This closes the rod end of a 90 mm bore hydraulic cylinder, and guides and seals its 50 mm rod.

Stations in mm from the piston's face at full stroke, outward:
- Barrel bore 90 up to 23; thread M95 × 2 from 31 to 55; mouth at 55, outside diameter 105.
- An 8 mm oil port enters the bore at 6 and must never be blocked.
- The rod's eye comes in as far as 76.

Seals to house: guide band 50 × 53 × 25; U-cup 50 × 60 × 7 in an 8 mm groove; wiper 50 × 58 × 5; and, against the barrel, an O-ring 84 × 3.5 with a 1.4 mm back-up ring.

Rod-side pressure reaches 275 bar, 121 kN on this part. It must unscrew for resealing, and its outer face lives in rain and dust. 120 a year.

Nothing is welded to it, so I choose C45, turned and zinc plated. Bore, thread and the grooves of guide and rod seal are cut in one chucking, which keeps rod and barrel in line.

The first 11 mm are only 82 mm in diameter. That leaves a 4 mm ring of space, so the port stays open even with the piston against this nose. Next comes an 89.9 mm land with the O-ring groove at 15 to 21, still inside the smooth bore.

The thread runs from 34 to 51. With about 15 mm engaged and half of that as metal, 121 kN gives some 55 MPa of shear. A 105 mm flange, 8 mm thick, stops on the mouth and ends at 63, clear of the eye.

Along the rod, the guide sits in oil, then the U-cup, then the wiper. The 50.4 mm bore keeps steel off the rod. Two 8 mm holes take a pin spanner.

The model, in build123d:

```python
"""Gland."""

from build123d import *

STROKE = 195
EDGE = 1  # lead-in chamfer
RELIEF_W, RELIEF_DEPTH = 4, 1.5  # thread run-out
BORE, BARREL_D, ROD_D = 90, 105, 50
FLOOR_S = 48
MOUTH_S = 354
GLAND_THREAD = 95
PISTON_L = 56
GUIDE_T = 1.5
SPANNER_D = 8
SPANNER_DEPTH = 7
GLAND_PCD = 78
GLAND_NOSE_D, GLAND_NOSE_L, GLAND_LAND_L, GLAND_FLANGE_T, GLAND_BORE = 82, 11, 23, 8, 50.4
GLAND_GROOVE_D = 84
GLAND_GROOVE_W = 6
GLAND_GROOVE_AT = 15
ROD_GUIDE_W, ROD_GUIDE_AT = 25, 5
CUP_D = 60
CUP_GROOVE_W = 8
CUP_AT = 38
WIPER_D = 58
WIPER_W = 5
WIPER_AT = 55
WIPER_MOUTH = 55
SEAT_PLAY = 0.1
GLAND_S = FLOOR_S + PISTON_L + STROKE
GLAND_NECK = MOUTH_S - GLAND_S
GLAND_L = GLAND_NECK + GLAND_FLANGE_T
UP = (Align.CENTER, Align.CENTER, Align.MIN)


def half_section(*points):
    """The half section (radius, z) of a round piece."""
    with BuildSketch(Plane.XZ) as shape:
        Polygon(*points, align=None)
    return shape.sketch


def ring(outside, bore, length):
    with BuildPart() as part:
        with BuildSketch():
            Circle(outside / 2)
            Circle(bore / 2, mode=Mode.SUBTRACT)
        extrude(amount=length)
    return part.part


nose, land, thread, r, start = GLAND_NOSE_D / 2, (BORE - SEAT_PLAY) / 2, GLAND_THREAD / 2, BARREL_D / 2, GLAND_NOSE_L + GLAND_LAND_L
with BuildPart() as gland:
    revolve(half_section((GLAND_BORE / 2, 0), (nose, 0), (nose, GLAND_NOSE_L), (land - EDGE, GLAND_NOSE_L), (land, GLAND_NOSE_L + EDGE), (land, start), (thread - RELIEF_DEPTH, start),
                         (thread, start + RELIEF_DEPTH), (thread, GLAND_NECK - RELIEF_W), (thread - RELIEF_DEPTH, GLAND_NECK - RELIEF_W), (thread - RELIEF_DEPTH, GLAND_NECK), (r, GLAND_NECK),
                         (r, GLAND_L - EDGE), (r - EDGE, GLAND_L), (WIPER_MOUTH / 2, GLAND_L), (WIPER_MOUTH / 2, WIPER_AT), (GLAND_BORE / 2, WIPER_AT)), Axis.Z)
    with Locations((0, 0, GLAND_GROOVE_AT)):
        add(ring(BARREL_D, GLAND_GROOVE_D, GLAND_GROOVE_W), mode=Mode.SUBTRACT)
    for z, diameter, width in ((ROD_GUIDE_AT, ROD_D + 2 * GUIDE_T, ROD_GUIDE_W), (CUP_AT, CUP_D, CUP_GROOVE_W), (WIPER_AT, WIPER_D, WIPER_W)):
        with Locations((0, 0, z)):
            Cylinder(diameter / 2, width, align=UP, mode=Mode.SUBTRACT)
    with Locations((0, 0, GLAND_L)):
        with GridLocations(0, GLAND_PCD, 1, 2):
            Hole(SPANNER_D / 2, SPANNER_DEPTH)

result = gland.part
```
